This is the wearing half of a ball joint that runs dry, at the end of a robot's rod. It sits between a ceramic ball, 15.875 mm in diameter, and an aluminium holder with a round pocket 18 mm in diameter on the same centre, from which a worn cup is punched out; a 2.5 mm hole leads out through the back of the pocket, opposite its opening, and ends 11.5 mm from the centre. The holder's face lies 0.3 mm behind the centre, a spring seats the joint with 140 N, the rod pushes across the opening with up to 680 N, the ball must come free after a sideways blow, and 720 cups a year are needed, plus spares.

PA6 slides dry on ceramic and is tough enough for a thin shell. Across the opening, 680 N on half the ball's section, 99 mm², gives 6.9 MPa. A thick plastic cup would creep under that. This one is a shell about 1 mm thick, and the holder's metal carries it.

The inside is 15.92 mm, 0.045 mm larger than the ball. The outside is 17.9 mm, which leaves 0.05 mm all round for glue. The rim stops 0.3 mm short of the ball's centre. The cup thus wraps 176 degrees, so the ball can leave, and the shell also comes off its mould core without an undercut.

A 2.4 mm stem at the back keys the cup in the holder's hole. It ends 0.3 mm below the surface, where a punch drives a worn cup out. The mould parts at the rim, and the gate's scar lies on a small flat, hidden in the pocket.

CAD program (build123d, mm):

```python
"""Cup."""

from build123d import *

CUP_HEAD = 23
CUP_RIM = 0.3  # a blow across the rod, or a swing so wide that the pin carrying the ball meets the holder, still lifts the cup off
CUP, CUP_SEAT, CUP_STEM = 18, 15.92, 2.5  # a polyamide shell, keyed by its stem and bonded under a master ball; a worn one is punched out by that stem
BOND = 0.1
UP = (Align.CENTER, Align.CENTER, Align.MIN)
CUP_FLAT = 8.7  # for the gate's scar

with BuildPart() as cup:
    Sphere((CUP - BOND) / 2)
    Cylinder((CUP_STEM - BOND) / 2, CUP_HEAD / 2 - 0.3, align=UP)
    Sphere(CUP_SEAT / 2, mode=Mode.SUBTRACT)
    split(bisect_by=Plane.XY.offset(CUP_RIM))
    split(bisect_by=Plane.YZ.offset(CUP_FLAT), keep=Keep.BOTTOM)

result = cup.part
```
